Each of a pool cleaner's two front wheels needs an outer closure that also guides the track's outer edge at 88 mm diameter; with two per robot, that makes 100,000 a year. Outward from the end of the wheel's teeth, the polypropylene drum has a 70 mm bore, 8 mm deep, the 8 mm axle ends at 2 mm under a 12 mm washer, and nothing may stand out more than 13 mm. In one of the wheels two loose pawls and their springs lie in a carrier round a 21.8 mm radius, the pawls' faces 1.3 mm and the carrier's 1.1 mm inside that same plane, and the closure must keep them from falling out while the carrier turns freely in chlorinated water. Two pips on the carrier, 4 mm thick and 13.5 mm from the axis, reach 0.4 mm beyond the plane, and a toothed ring 66 mm across stands round the pawls, to 1 mm inside it.

I mould the cap in PP, like the drum, so both expand alike and the fit stays. A spigot 70.1 mm across presses into the 70 mm bore, and a tapered nose starts it. Inside, the spigot clears the toothed ring by 0.8 mm, and the cap is hollow where the pips go round. The press fit is not trusted alone: the cap's centre reaches in under the axle washer with 0.3 mm of play, so the washer holds it on.

The outer rim keeps the track's 88 mm diameter and runs out to 11 mm. The face is dished by 1.5 mm, and a central well takes washer and screw head. The highest point is 11.5 mm, inside the limit.

A ring 1.1 mm thick at its edge stands inside on the pawls' 21.8 mm radius. It ends 0.3 mm from the carrier and 0.5 mm from the pawls, so they are shut in without being clamped. The ring does no harm in the wheel without pawls, so one mould serves both. Its cavity is polished, because this face is seen.

The cap also needs a stop on the drum's end. As a solid ring from the spigot up to the face, it would be about 3.5 mm thick behind a wall of 2.5 mm, and the face would show a sink mark. So the spigot runs on to the face as a thin wall, 1.3 mm thick at the drum's end and 1.5 mm at the face, which is 60% of the face's own thickness. Twelve ribs outside it, out to 37.2 mm radius, are the stop; they are 1.2 mm thick at the face and 1.0 mm at the drum. Inside, spigot and wall narrow steadily toward the face, so no step catches in the mould.

The model, in FreeCAD:

```python
"""Front cap."""

import math
import FreeCAD as App
import Part
from FreeCAD import Vector

WALL = 2.5
DRUM_DRAFT = 0.8
PLAY = 0.2
MODULE = 2
FRONT_TEETH = 40
FRONT_R = 1.1 * FRONT_TEETH
FRONT_DISH = 1.5
SHAFT = 8
DRIVE_RATCHET = (30.3, 21.8, 18)
CAP_Y = 130
CAP_OUT = 141
WHEEL_WEB_Y = 122
AXLE_END = 132


def slope(degrees):
    return math.tan(math.radians(degrees))


DOG_Y, DOG_HEIGHT = WHEEL_WEB_Y + 0.3, 6.6


def outline(corners):
    """A closed outline in the XZ plane through corners (r, z) or (r, z, radius)."""
    points = [Vector(c[0], 0, c[1]) for c in corners]
    bends = []  # start, middle and end of each corner
    for i, corner in enumerate(corners):
        p = points[i]
        if len(corner) < 3:
            bends.append((p, None, p))
            continue
        radius = corner[2]
        u = (points[i - 1] - p).normalize()
        v = (points[(i + 1) % len(points)] - p).normalize()
        half = u.getAngle(v) / 2
        length = radius / math.tan(half)
        middle = p + (u + v).normalize() * (radius / math.sin(half) - radius)
        bends.append((p + u * length, middle, p + v * length))
    edges = []
    for i, (start, middle, end) in enumerate(bends):
        edges.append(Part.LineSegment(bends[i - 1][2], start).toShape())
        if middle is not None:
            edges.append(Part.Arc(start, middle, end).toShape())
    return Part.Face(Part.Wire(edges))


def turned(corners):
    """The half section (r, z) turned about z."""
    return outline(corners).revolve(Vector(0, 0, 0), Vector(0, 0, 1), 360)


def rib(a, b, z0, z1, root=1.6, draft=0.6):
    """A straight rib along x from a to b, drawn from z0 to z1 and tapering toward z1."""
    sections = []
    for z, inset in ((z1, abs(z1 - z0) * slope(draft)), (z0, 0)):
        x0, x1, y = a + inset, b - inset, root / 2 - inset
        sections.append(Part.makePolygon([Vector(x0, -y, z), Vector(x1, -y, z), Vector(x1, y, z), Vector(x0, y, z), Vector(x0, -y, z)]))
    return Part.makeLoft(sections, True, True)


def drum(teeth):
    """Inside radius of a wheel's toothed drum."""
    return MODULE * (teeth / 2 - 1.25) - WALL


def cap(radius, teeth, dish):
    """Outer rim and dished face, with the spigot that is pressed into the drum; z = 0 is the rim's inner edge."""
    top, floor, spigot, well = CAP_OUT - CAP_Y, AXLE_END - 0.3 - CAP_Y, drum(teeth) + 0.05, 7.5
    bore = (SHAFT + 2 * PLAY) / 2
    body = turned([(bore, floor), (well - 0.2, floor), (well, top + 0.5, 1), (14, top + 0.5, 6), (22, top - dish, 12), (radius - 7, top, 12), (radius - 0.25, top, 2.5), (radius, 0), (radius - 2.2, 0), (radius - 2.6, top - WALL),
                   (spigot + (top - WALL - 0.1) * slope(DRUM_DRAFT), top - WALL - 0.1), (spigot - 4.4 * slope(DRUM_DRAFT), -4.4), (spigot - 0.6, -5), (spigot - 1.2, -5), (spigot - 1.3, 0), (spigot - 1.4, top - WALL - 0.4),
                   (22, top - dish - WALL, 14), (13.6, top + 0.5 - WALL, 3), (well + 2.3, top + 0.5 - WALL), (well + 2, floor - WALL), (bore, floor - WALL)])
    # the spigot meets the face as a thin wall, which leaves no sink mark; ribs outside it stop the cap on the drum's end
    stop = rib(spigot - 0.6, spigot + 2.25, top - WALL + 0.3, 0, 1.2)
    ribs = [stop.rotated(Vector(0, 0, 0), Vector(0, 0, 1), 30 * k + 15) for k in range(12)]
    return body.multiFuse(ribs).removeSplitter()


part = cap(FRONT_R, FRONT_TEETH, FRONT_DISH)
# this ring keeps the drive pawls and their springs in the carrier
r, root, edge = DRIVE_RATCHET[1], CAP_OUT - CAP_Y - FRONT_DISH - 1, DOG_Y + DOG_HEIGHT + 0.3 - CAP_Y
ring = turned([(r - 0.75, root), (r - 0.55, edge), (r + 0.55, edge), (r + 0.75, root)])

result = part.fuse(ring).removeSplitter()
Part.show(result)
```
